- Slider that guides a powered vertical door in an aluminium track; four to a door.
- Datum: the inner face of the door's 1.5 mm sheet leg, where the shoe is screwed on.
- The track's face is 1 mm away. Its slot is 7 mm wide through 1.5 mm lips, then 11 mm wide and 5.5 deep, with edges rounded by 0.5.
- Two 2.9 x 8 tapping screws through the leg, 24 mm apart along the track.
- The end faces meet rubber stops 16 mm either side of the screws' middle.
- It must also hold the leg from pulling away from the track: up to 100 N when a door is blocked at one side.
- 295 mm of travel at 120 mm/s, dry, no lubrication.
- 16,000 a year.

Since it must pull as well as guide, the shoe is a T: a neck through the slot and a head behind the lips. Acetal slides dry on aluminium, takes tapping screws, and moulds in one shot.

The head is 10.7 mm wide in the 11 mm groove and 4.6 thick in its 5.5 mm depth, so it has 0.45 mm of play each way. The neck is 6 mm wide in the 7 mm mouth. Less its own chamfer and the lip's rounding, the head bears on each lip over 0.85 mm, along about 30 mm. A pull of 100 N spreads over some 50 mm2, 2 MPa.

It is 32 mm long, to meet the stops and keep the door from tilting. Pockets from both faces thin the middle so that it doesn't sink, and the 2.3 mm screw holes run right through. The head's edges are chamfered by 0.5 mm. The mould parts at the head's widest line, where the lower chamfer meets the flank. That line runs beside the groove's wall with 0.15 mm of play, so flash there must stay under 0.05 mm.

CAD program (build123d, mm):

```python
"""Door shoe. A T-shaped slider: its neck stands on the door's leg, and its head runs behind the track's lips."""

from build123d import *

DRAFT = 1
TRACK_GAP = 1
GROOVE_W = 11
GROOVE_DEEP = 7
TRACK_LIP = 1.5
SHOE_L = 32
SHOE_SCREW = 12
SHOE_PLAY = 0.3
SHOE_END_PLAY = 0.45
SHOE_CHAMFER = 0.5
SHOE_NECK_W, SHOE_NECK_H, SHOE_HEAD_H = 6, TRACK_GAP + TRACK_LIP + SHOE_END_PLAY, GROOVE_DEEP - TRACK_LIP - 2 * SHOE_END_PLAY
X = Vector(1, 0, 0)
SIDES = (-1, 1)
CUT = Mode.SUBTRACT
ON_BASE = (Align.CENTER, Align.CENTER, Align.MIN)


def at_x(x):
    return Plane.YZ.offset(x)


def rod(at, way, d, length, end_d=None, mode=Mode.ADD):
    """A cylinder, or a cone if it ends at another diameter."""
    with Locations(Plane(at, z_dir=way)):
        if end_d:
            Cone(d / 2, end_d / 2, length, align=ON_BASE, mode=mode)
        else:
            Cylinder(d / 2, length, align=ON_BASE, mode=mode)


def hole(at, way, d, depth):
    rod(at, way, d, depth, mode=CUT)


height = SHOE_NECK_H + SHOE_HEAD_H
with BuildPart() as shoe:
    with BuildSketch(at_x(SHOE_NECK_H)):
        RectangleRounded(GROOVE_W - SHOE_PLAY, SHOE_L, 2)
    extrude(amount=SHOE_HEAD_H, taper=0.6)
    rims = shoe.edges().group_by(Axis.X)
    chamfer(rims[0] + rims[-1], SHOE_CHAMFER)
    with BuildSketch(at_x(SHOE_NECK_H)):
        RectangleRounded(SHOE_NECK_W, SHOE_L - 2, 2)
    extrude(amount=-SHOE_NECK_H, taper=DRAFT)
    fillet(shoe.edges(Select.LAST).group_by(Axis.X)[-1], 0.5)
    for x, width, depth in ((0, 2, SHOE_NECK_H), (height, SHOE_NECK_W, -2.4)):  # cored from both sides
        with BuildSketch(at_x(x)):
            RectangleRounded(width, 16, 0.8)
        extrude(amount=depth, taper=DRAFT, mode=CUT)
        fillet(shoe.edges(Select.LAST).group_by(Axis.X)[-1 if depth > 0 else 0], 0.5)
    for side in SIDES:
        hole((0, 0, side * SHOE_SCREW), X, 2.3, height)

result = shoe.part
```
